We need 400 pinions a year for the base axis of a robot arm. Each sits on a servo motor's shaft and drives a large spur wheel in a grease-filled room.

All lengths run from the shaft's shoulder towards its tip.
- Shaft: 24 mm diameter, 48 mm long, with an 8 mm key whose top is 15 mm from the axis, and an M8 thread in its end.
- Wheel: module 2.5, 90 teeth, 20 degree involute, hardened. Its teeth lie from 44 to 68 mm, and its axis is 140 mm from the shaft's.
- Room: the motor goes in with the pinion on it, through a 68 mm bore. The room ends at 87 mm, and whatever holds the pinion must fit in it too.

The motor peaks at 43 N m, in both directions, and runs at up to 3,450 rpm. Tooth play should be small but never zero.

The centre distance leaves 2 × 140 / 2.5 − 90 = 22 teeth, 60 mm over the tips, which passes the 68 mm bore. Peak tooth force is 43 / 0.0275 = 1,560 N. Over 24 mm of face that bends the teeth at about 80 MPa, so wear decides the material: 16MnCr5, hobbed and case-hardened, with the bore ground last to take out the distortion.

The teeth run from 42 to 69 mm, past both faces of the wheel. Most of that lies beyond the shaft's tip, so a 42 mm hub carries the pinion back to the shoulder. The hub is smaller than the 48.75 mm root circle, so the hob runs out freely over it. Above the keyway about 8.5 mm of steel remains under the teeth.

The outer end is flat, for a washer that bridges the bore and an M8 screw. Each tooth is thinned by 0.15 mm for running play.

CAD program (FreeCAD, mm):

```python
"""Pinion of the base axis, J1. z = 0 is its flat outer end, and z runs back to the shaft's shoulder at z = 69."""

import math
import FreeCAD as App
import Part
from FreeCAD import Vector

# J1 motor
SHAFT = 24
KEY = 8
KEY_TOP = 15

# J1 stage
MODULE = 2.5
PINION = 22
WIDTH = 24
BACKLASH = 0.06  # of the module, on each gear

# J1 pinion
PINION_WIDTH = WIDTH + 3
HUB = 42
LENGTH = 69


def sin(degrees):
    return math.sin(math.radians(degrees))


def cos(degrees):
    return math.cos(math.radians(degrees))


def gear_outline(module, teeth):
    """Involute teeth of 20 degrees, with a tooth on +x."""
    pitch = module * teeth / 2
    base, tip, root = pitch * cos(20), pitch + module, pitch - 1.25 * module

    def involute(r):
        return math.degrees(math.sqrt(r * r - base * base) / base - math.acos(base / r))

    def half(r):
        return math.degrees((math.pi / 2 - BACKLASH) * module / 2 / pitch) + involute(pitch) - involute(r)

    start = max(base, root + 0.3 * module)
    flank = [(r, half(r)) for r in (start + (tip - start) * (k / 5) ** 1.3 for k in range(6))]
    foot = (root, flank[0][1] + math.degrees(0.12 * module / root))
    edges = []
    for k in range(teeth):
        def at(r, a):
            a += 360 * k / teeth
            return Vector(r * cos(a), r * sin(a), 0)

        def side(s):
            line = Part.LineSegment(at(foot[0], s * foot[1]), at(flank[0][0], s * flank[0][1]))
            spline = Part.BSplineCurve()
            spline.interpolate([at(r, s * a) for r, a in flank])
            return [line.toShape(), spline.toShape()]

        edges += side(-1)
        edges.append(Part.Arc(at(tip, -flank[-1][1]), at(tip, 0), at(tip, flank[-1][1])).toShape())
        edges += reversed(side(1))
        edges.append(Part.Arc(at(*foot), at(root, 180 / teeth), at(root, 360 / teeth - foot[1])).toShape())
    return Part.Face(Part.Wire(edges))


def keyed_bore(shaft, key, key_top, z0, z1):
    """A chamfered bore with its keyway to DIN 6885."""
    r = shaft / 2
    points = [(0, z0), (r + 0.5, z0), (r, z0 + 0.5), (r, z1 - 0.5), (r + 0.5, z1), (0, z1), (0, z0)]
    profile = Part.Face(Part.makePolygon([Vector(x, 0, z) for x, z in points]))
    bore = profile.revolve(Vector(0, 0, 0), Vector(0, 0, 1), 360)
    keyway = Part.makeBox(key_top + 0.3, key, z1 - z0, Vector(0, -key / 2, z0))
    return bore, keyway


def make_j1_pinion():
    gear = gear_outline(MODULE, PINION).extrude(Vector(0, 0, PINION_WIDTH))
    hub = Part.makeCylinder(HUB / 2, LENGTH - PINION_WIDTH, Vector(0, 0, PINION_WIDTH))
    part = gear.fuse(hub).removeSplitter()
    bore, keyway = keyed_bore(SHAFT, KEY, KEY_TOP, 0, LENGTH)
    return part.cut(bore).cut(keyway).removeSplitter()


result = make_j1_pinion()
Part.show(result)
```
